This gear links two 30-tooth gears of module 1.5 in a robot's wrist, whose axes lie 66 mm from its own on opposite sides and whose teeth stand 10 to 19 mm above the cheek. It turns on two 6800 bearings (10 x 19 x 5 mm), from 5 to 10 and from 11 to 16 mm above the cheek, on a fixed axle with a 12 mm washer and screw head that reach 19.2 mm; round one neighbour's axis a fixed flange of 53.5 mm radius stands 9 mm high, round the other screw heads stand 8 mm high, and a cover closes the space at 21.5 mm. Each mesh carries up to 200 N both ways at about 2,700 rpm in grease, and 2,000 are made a year.

The distance of 66 mm at module 1.5 makes 88 teeth with each neighbour, so this gear has 58 and measures 90 mm over the tips. That disc reaches over the flange and the screw heads, so it stays between 10 and 19 mm above the cheek, where it clears them by 1 and 2 mm.

The first bearing lies lower and needs a hub. At 66 - 53.5 mm the flange is only 12.5 mm from the axis, so the hub is 23.4 mm across. It clears the flange by 0.8 mm and leaves 2.2 mm round the bearing.

Both seats are 18.99 mm, a light press fit, because the outer rings turn under a load that stands still. A rib 1 mm wide separates them. The outer seat is 8 mm deep for a 5 mm bearing, so washer and screw head sink into the gear, all but 0.2 mm.

It is hobbed in 16MnCr5 and case-hardened, and its seats and flanks are then ground, the flanks to ISO 1328 grade 5: hardening can warp the disc by more than the 0.05 mm that its teeth are thinned by for backlash, and the teeth run at 12 m/s.

CAD program (FreeCAD, mm):

```python
"""Idler gear. Z = 0 is the underside of its teeth, 10 mm above the cheek, and Z points away from the cheek."""

import math
import FreeCAD as App
import Part
from FreeCAD import Vector

Z = Vector(0, 0, 1)


def polar(radius, angle):
    return Vector(radius * math.cos(math.radians(angle)), radius * math.sin(math.radians(angle)), 0)


TIGHT = 0.01
HOUSING = 19 - TIGHT  # 6800 bearing
MODULE, TEETH, SPAN = 1.5, 58, (0, 9)
TIP = MODULE * (TEETH / 2 + 1)
BACKLASH = 0.05
CHAMFER = 0.5


def half_gap(module, teeth, radius, backlash=BACKLASH):
    """Half the angle, in degrees, of the gap between two involute teeth of 20 degrees."""
    pitch, pressure = module * teeth / 2, math.radians(20)
    roll = math.acos(min(pitch * math.cos(pressure) / radius, 1))
    return math.degrees((math.pi * module / 2 + backlash) / (2 * pitch) + math.tan(roll) - roll - math.tan(pressure) + pressure)


# The blank's half section (radius, z)
hub, seat, shoulder = 23.4 / 2, HOUSING / 2, 17 / 2
section = [
    (hub - CHAMFER, -5), (hub, -5 + CHAMFER), (hub, 0),
    (TIP, 0), (TIP, 9),
    (seat + CHAMFER, 9), (seat, 9 - CHAMFER), (seat, 1),
    (shoulder, 1), (shoulder, 0),
    (seat, 0), (seat, -5 + CHAMFER), (seat + CHAMFER, -5),
]
points = [Vector(radius, 0, z) for radius, z in section]
blank = Part.Face(Part.makePolygon(points + points[:1])).revolve(Vector(0, 0, 0), Z, 360)
blank = blank.rotated(Vector(0, 0, 0), Z, 180 / TEETH)  # its seam lies in a gap, not on a tooth

# The gaps between the teeth; one tooth lies on +X
root, top = TIP - 2.25 * MODULE, TIP + 0.3
flank = [polar(r, half_gap(MODULE, TEETH, r)) for r in (root, (root + top) / 2, top)]
other = [Vector(p.x, -p.y, 0) for p in flank]
outline = Part.Wire([
    Part.Arc(*flank).toShape(),
    Part.LineSegment(flank[2], other[2]).toShape(),
    Part.Arc(*other[::-1]).toShape(),
    Part.LineSegment(other[0], flank[0]).toShape(),
])
gap = Part.Face(outline).extrude(Z * (SPAN[1] - SPAN[0]))
gap.translate(Z * SPAN[0])
gaps = [gap.rotated(Vector(0, 0, 0), Z, (i + 0.5) * 360 / TEETH) for i in range(TEETH)]

result = blank.cut(gaps)
Part.show(result)
```
